- Holds two terminals with their brushes in the rear of a flat-sided motor can, insulated from all steel. Datum: the cover's inner face, level with a 0.2 mm shoulder in the can's mouth.
- Can: inside the shoulder 19.4 mm across, 14.4 mm over the flats; above it 19.8 mm across.
- Magnets end 6.2 mm in front of the datum, a loose wire spring beside them at 5.8 mm. The spring must be shut in.
- Cover: 0.5 mm sheet, with two openings 4.5 mm wide from 6.85 mm off the axis outward.
- Terminals: 2.4 x 0.3 mm, inner faces 8.1 mm off the axis. They are gripped from 0.8 mm in front of the datum to 1.3 mm behind it.
- The rotor turns inside: winding 10.8 mm across, a 5 mm washer near the datum.
- Two assembly pins must reach the brush tips, 3.7 mm off the axis, from behind.
- 300,000 a year.

The carrier has to fill the can's end without being fastened, so I make it a shallow cup that the cover traps. It is moulded in PA6, 0.8 mm thick at the floor, with half a degree of draft on each side of the skirt.

The skirt is 5.7 mm deep. It reaches to within 0.1 mm of the spring, which shuts it in, and stays 0.5 mm off the magnets. It clears the can by 0.1 mm at its top edge.

Two blocks, 4.2 mm wide and 1.3 mm high, rise through the cover's openings with 0.15 mm on each side. They keep the terminals off the steel, and their outer ends overlap the shoulder by 0.17 mm, which sets the depth.

Each terminal has a slot 2.32 mm wide, 0.08 mm tight, through 2.1 mm of floor and block. A 10 mm window in the middle lets the washer and the two assembly pins through. Nothing is undercut.

The part in CadQuery (millimetres):

```python
"""Brush carrier. z = 0 is the skirt's open front edge and +z points to the rear; the datum, the cover's inner face, lies at z = 5.7."""

from math import radians, sqrt, tan
import cadquery as cq

BITE = 0.08
DRAFT, ROOT_R = 1, 0.25  # degrees, half on each side of the skirt; fillet inside, round the floor
CAN_D = 20.4
CAN_FLATS = 15.4
SHEET = 0.5
CAN_CORNER = 2.5
RIM_T = 0.3
COVER_PLAY = 0.03
CARRIER_H, CARRIER_WALL, CARRIER_PLAY = 5.7, 0.8, 0.1  # the skirt shuts the magnet spring in, and stops 0.5 short of the magnets
WINDOW_D = 10  # two pins reach through it and lift the brushes' tips over the oil washer
BLOCK_X, BLOCK_W, BLOCK_H, BLOCK_R = 7, 4.2, 1.3, 0.6
TERMINAL_X = 8.1
TERMINAL_T = 0.3
TERMINAL_W = 2.4


def can_outline(inset=0, z=0):
    r, flat, corner = CAN_D / 2 - inset, CAN_FLATS / 2 - inset, CAN_CORNER - inset
    # centre of the corner's arc, and the point where it meets the round side
    cy = flat - corner
    cx = sqrt((r - corner) ** 2 - cy**2)
    px, py = cx * r / (r - corner), cy * r / (r - corner)
    return (
        cq.Workplane("XY", origin=(0, 0, z))
        .moveTo(-cx, flat)
        .lineTo(cx, flat)
        .tangentArcPoint((px, py), relative=False)
        .threePointArc((r, 0), (px, -py))
        .tangentArcPoint((cx, -flat), relative=False)
        .lineTo(-cx, -flat)
        .tangentArcPoint((-px, -py), relative=False)
        .threePointArc((-r, 0), (-px, py))
        .tangentArcPoint((-cx, flat), relative=False)
        .close()
        .val()
    )


def drafted(inset, top, draft):
    wires = [can_outline(inset + (top - z) * draft, z) for z in (0, top)]
    return cq.Workplane(obj=cq.Solid.makeLoft(wires))


inset, floor, lean = SHEET + CARRIER_PLAY, CARRIER_H - CARRIER_WALL, tan(radians(DRAFT / 2))
cavity = drafted(inset + CARRIER_WALL, floor, -lean).faces(">Z").edges().fillet(ROOT_R)
carrier = drafted(inset, CARRIER_H, lean).cut(cavity)

# blocks that insulate the terminals from the cover, and stand on the can's shoulder
block = (
    cq.Workplane("XY", origin=(-BLOCK_X - CAN_D / 2, 0, CARRIER_H))
    .box(CAN_D, BLOCK_W, BLOCK_H, centered=(True, True, False))
    .edges("|Z and >X")
    .fillet(BLOCK_R)
    .intersect(
        cq.Workplane("XY", origin=(0, 0, CARRIER_H))
        .circle(CAN_D / 2 - RIM_T - COVER_PLAY)
        .extrude(BLOCK_H)
    )
)
carrier = carrier.union(block).union(block.rotate((0, 0, 0), (0, 0, 1), 180))

window = cq.Workplane("XY").circle(WINDOW_D / 2).extrude(CARRIER_H + BLOCK_H)
slot_x = TERMINAL_X + TERMINAL_T / 2
slots = (
    cq.Workplane("XY", origin=(0, 0, floor))
    .pushPoints([(slot_x, 0), (-slot_x, 0)])
    .rect(TERMINAL_T, TERMINAL_W - BITE)
    .extrude(CARRIER_WALL + BLOCK_H)
)

result = carrier.cut(window).cut(slots)
```
